- What it is: a dummy door latch for the painted side panels of a 1:14 excavator. It has no moving parts and must look like a recessed pull.
- Panel: 1 mm steel sheet with a 6 x 7 mm opening, corner radius 1 mm.
- The latch sits in the opening from outside and must hide its cut edge.
- Behind the panel it may not stand out, because other parts can lie against the sheet.
- Outside, keep it under 1.5 mm high so that it does not catch when the machine is carried.
- Rain, dust and handling; no load.
- Three on each machine, so 300 a year.

At 300 small pieces a year a mould would not pay back, and the detail is too fine for filament. I print it in black resin, which needs no paint.

A plug of 5.7 x 6.7 mm drops into the panel's opening with 0.15 mm of play a side and sets the latch square. It is 0.9 mm deep, so it ends 0.1 mm short of the sheet's inner face.

The flange outside is 7.6 x 8.6 mm. It covers the cut edge by 0.8 mm all round and gives a flat face to bond. At 0.8 mm high it stays well under the limit.

A recess of 4 x 5 mm, 0.6 mm deep, gives the shadow of a pull. Below it 1.1 mm of resin remains, flange floor and plug together.

The part in build123d (millimetres):

```python
"""Door latch."""

import math
from functools import cache
from build123d import *

Z = Vector(0, 0, 1)
CUT = Mode.SUBTRACT


def rounded_edges(points, radii, closed):
    """Lines from point to point, with a tangent arc at each corner that has a radius."""
    edges, turns, n = [], [], len(points)
    for k, (p, r) in enumerate(zip(points, radii)):
        if r and (closed or 0 < k < n - 1):
            a, b = (points[k - 1] - p).normalized(), (points[(k + 1) % n] - p).normalized()
            half = math.radians(a.get_angle(b)) / 2
            turns.append((p + a * (r / math.tan(half)), p + (a + b).normalized() * (r / math.sin(half) - r), p + b * (r / math.tan(half))))
        else:
            turns.append((p, None, p))
    for k, (start, middle, end) in enumerate(turns):
        if middle is not None:
            edges.append(Edge.make_three_point_arc(start, middle, end))
        if (closed or k < n - 1) and (turns[(k + 1) % n][0] - end).length > 1e-6:
            edges.append(Edge.make_line(end, turns[(k + 1) % n][0]))
    return edges


def outline(points):
    """A sketch through corners (u, v) or (u, v, radius)."""
    if not isinstance(points, (list, tuple)):
        return points
    return Face(Wire(rounded_edges([Vector(*p[:2]) for p in points], [p[2] if len(p) > 2 else 0 for p in points], True)))


def rect(u0, u1, v0, v1, r=0):
    return [(u0, v0, r), (u1, v0, r), (u1, v1, r), (u0, v1, r)]


def plan(sketch, z0, z1, mode=Mode.ADD):
    """Extrudes a sketch in (x, y)."""
    extrude(Plane.XY.offset(z0) * outline(sketch), amount=z1 - z0, dir=Z, mode=mode)


@cache
def make_door_latch():  # a dummy
    with BuildPart() as p:
        plan(rect(-2.85, 2.85, -3.35, 3.35, 1), -0.9, 0)
        plan(rect(-3.8, 3.8, -4.3, 4.3, 1.2), 0, 0.8)
        plan(rect(-2, 2, -2.5, 2.5, 0.6), 0.2, 0.8, CUT)
    return p.part


result = make_door_latch()
```
